- Takes 32 A from a panel board's bus into the trip coil of a breaker's pole. Stay under 3.5 A/mm².
- Datum: x from the breaker's middle, y out from its rail, z from the pole's middle.
- Bus side: a tinned copper tongue, 7 x 2 mm, reaches in from the breaker's end to x = -31, with its front face at y = 18. A screw clamp, 11.2 mm wide inside and centred at x = -33, squeezes tongue and terminal together. Its M5 screw, at 2.5 N m, presses with 2.5 / (0.2 x 0.005) = 2,500 N.
- A plastic wall at x = -28 to -26.8 parts the clamp from the mechanism. A tug on the conductor mustn't draw the terminal out through it.
- Coil side: a 2.5 mm copper lead comes down at x = -16.1, z = -5.1, and is joined here for good. The room is 15.4 mm wide, and an arc chute begins at x = -13.
- Dry air, 40 °C outside the case; 24,000 a year.

A flat plate is enough, because tongue, wall and coil lead can all meet it at one level. It is blanked from copper strip with no bend.

In the clamp it is 8 mm wide, to lie inside the 11.2 mm, and 1.2 mm thick. That gives 32 / 9.6 = 3.3 A/mm². The screw presses right above the tongue, so its 2,500 N squeeze the plate and don't bend it.

Behind the wall the plate widens to 15 mm. These ears stand 3.5 mm out on each side and bear on the wall when somebody pulls at the conductor. They also reach the coil's lead, which comes down 5.1 mm off the middle, outside the narrow part. Its hole is 2.65 mm, a close fit for brazing. The plate ends 0.3 mm short of the arc chute.

ETP copper keeps the loss low. Tin keeps the clamped face from oxidising, so the joint stays cool. The brazed area is left bare, as tin would spoil the braze.

CAD program (CadQuery, mm):

```python
"""Coil terminal 32A."""

import math
import cadquery as cq

PLAY = 0.1
PAN_T = 1.5
PAN_BACK = 6
PAN_FACE = PAN_BACK + PAN_T
RAIL_H = 7.5
RAIL_FACE = PAN_FACE + RAIL_H
BAR_T = 4
COMB_T = BAR_T / 2
FILM_T = 0.5
SHELL_H = 24
BUS_Z = PAN_FACE + FILM_T + SHELL_H
WALL = 1.2
COIL_X, COIL_Y, COIL_BORE = -8.4, 34.5, 7.7


class Rating:
    """The coil for one rated current, and the hole for its lead."""

    def __init__(self, wire, turns, pitch, lead_hole):
        self.wire = wire
        self.turns = turns
        self.pitch = pitch
        self.lead_hole = lead_hole

    @property
    def radius(self):
        return (COIL_BORE + self.wire) / 2

    @property
    def slope(self):
        return self.pitch / (2 * math.pi * self.radius)

    def lead_x(self, end, y):
        """Where the coil's rear (-1) or front (1) lead passes the height y."""
        return COIL_X + end * (self.turns * self.pitch / 2 + (COIL_Y - y) * self.slope)


C32 = Rating(wire=2.5, turns=4.5, pitch=2.8, lead_hole=2.65)


class Frame:
    """The sizes of one kind of breaker, with those that follow from them; its current path suits its highest rating."""

    def __init__(self, pole, clamp_x, clamp_z, shift, cage_l, feed_t, plate_t, plate_w, lead_margin):
        self.clamp_x = clamp_x
        self.clamp_z = clamp_z
        self.shift = shift
        self.cage_l = cage_l
        self.plate_t = plate_t
        self.plate_w = plate_w
        self.lead_margin = lead_margin
        self.floor = pole / 2 - WALL
        self.inside = 2 * self.floor - 4 * PLAY
        self.plate_y = BUS_Z - RAIL_FACE + feed_t / 2
        self.pocket = self.cage_l / 2 + 0.25
        self.chamber = self.clamp_x - self.pocket - WALL

    def beside_clamp(self, side, width):
        """The Z of one edge of something that is centred on the clamps."""
        return self.clamp_z + side * width / 2


BRANCH = Frame(
    pole=17.8, clamp_x=33, clamp_z=0,
    shift=0,
    cage_l=9.5,
    feed_t=COMB_T, plate_t=1.2, plate_w=8,
    lead_margin=1.5,
)


def terminal_plan(f, end, inner, gap=2 * PLAY):
    """The plate in a clamp, with ears inside the chamber that reach from a gap at its wall to X = inner."""
    outer = end * (f.clamp_x + f.cage_l / 2)
    ear = end * (f.chamber - gap)
    low, high = f.beside_clamp(-1, f.plate_w), f.beside_clamp(1, f.plate_w)
    return [
        (outer, low), (ear, low), (ear, -f.inside / 2), (inner, -f.inside / 2),
        (inner, f.inside / 2), (ear, f.inside / 2), (ear, high), (outer, high),
    ]


f = BRANCH
rating = C32

lead = f.shift + rating.lead_x(-1, f.plate_y + f.plate_t / 2)
terminal = (
    cq.Workplane("XZ", origin=(0, f.plate_y, 0))
    .polyline(terminal_plan(f, -1, lead + rating.wire / 2 + f.lead_margin))
    .close()
    .moveTo(lead, -rating.radius)
    .circle(rating.lead_hole / 2)
    .extrude(-f.plate_t)
)

result = terminal
```
